A video screen's bracket is to be held on the top of a bent steel hoop, without welding or drilling the hoop. Two equal pieces do it, one in front and one behind. Datum: middle of the hoop's top bar; x along it, z up, y rearward.

- Hoop: 20 mm tube, with 0.1 mm of powder coat on it. Its top bar is straight for 72 mm, then bends down at a centreline radius of 36 mm into posts at x ±72.
- The bracket is a flat plate behind, with M4 threads at x ±30, z ±17.
- A sign covers the front from y −17.
- The screen's middle is 124 mm above the bar. A 50 N push on it twists the joint with 6.2 N m.
- The bracket must not turn on the hoop.
- Wiped with disinfectant.
- 20 a year.

Friction on a smooth round bar is a poor guard against 6.2 N m. I let each piece follow the hoop into its bends as well. It then grips tube that runs downward on both sides and cannot turn about the bar.

Each piece is a block of aluminium 6061-T6, 148 × 48 × 14 mm, long enough to reach into both bends. The groove is milled with a ball-nosed cutter from the parting face, and the block is anodised. The groove is 9.8 mm deep, so a pair closes on bare tube with 0.4 mm still open between the pieces, and the screws press on the tube and not on the faces. Behind the groove 4.2 mm remains.

As drawn, the groove is too tight for the coated hoop: it is 20.0 mm wide, and the tube with its powder measures 20.2 mm. The groove's edges would hold the pieces nearly 3 mm apart, or scrape the powder off as the screws pull them in. Before the pieces are made, the groove must be widened to 20.4 mm, with the 20 mm cutter run 0.2 mm to each side of the middle line, and sunk to 9.9 mm. The gap is then 0.4 mm on the coated tube, and 4.1 mm remains behind the groove.

Four 4.5 mm holes match the bracket. Their counterbores, 8 mm wide and 4.5 mm deep, sink the screw heads. The front face lies at y −14.2, only 2.8 mm from the sign, so a 4 mm head standing proud would hit it.

The part in CadQuery (millimetres):

```python
"""Hoop clamp. One of two halves; z = 0 is the parting face, and the hoop's top bar runs along x.

Here y points up, and the bar's axis, the brief's datum, lies at z = 0.2.
"""

import cadquery as cq

CLEAR = {2.5: 2.9, 3: 3.4, 4: 4.5, 5: 5.5, 6: 6.6, 8: 9}  # clearance holes
POST_X = 72
POST_D = 20
FRONT_HOOP_R = 36
HOOP_CLAMP_W, HOOP_CLAMP_H, HOOP_CLAMP_T, HOOP_CLAMP_GAP = 148, 48, 14, 0.4
HOOP_CLAMP_SCREWS, HOOP_CLAMP_CBORE = (60, 34), (8, 4.5)

drop, lift = FRONT_HOOP_R + POST_D, HOOP_CLAMP_GAP / 2
path = (
    cq.Workplane("XY", origin=(0, 0, lift))
    .moveTo(-POST_X, -drop)
    .lineTo(-POST_X, -FRONT_HOOP_R)
    .tangentArcPoint((FRONT_HOOP_R, FRONT_HOOP_R))
    .lineTo(POST_X - FRONT_HOOP_R, 0)
    .tangentArcPoint((FRONT_HOOP_R, -FRONT_HOOP_R))
    .lineTo(POST_X, -drop)
)
hoop = cq.Workplane("XZ", origin=(-POST_X, -drop, lift)).circle(POST_D / 2).sweep(path)

clamp = (
    cq.Workplane("XY")
    .rect(HOOP_CLAMP_W, HOOP_CLAMP_H)
    .extrude(-HOOP_CLAMP_T)
    .edges("|Z")
    .fillet(4)
    .cut(hoop)
    .faces("<Z")
    .workplane(origin=(0, 0, 0))
    .rarray(*HOOP_CLAMP_SCREWS, 2, 2)
    .cboreHole(CLEAR[4], *HOOP_CLAMP_CBORE)
)

result = clamp
```
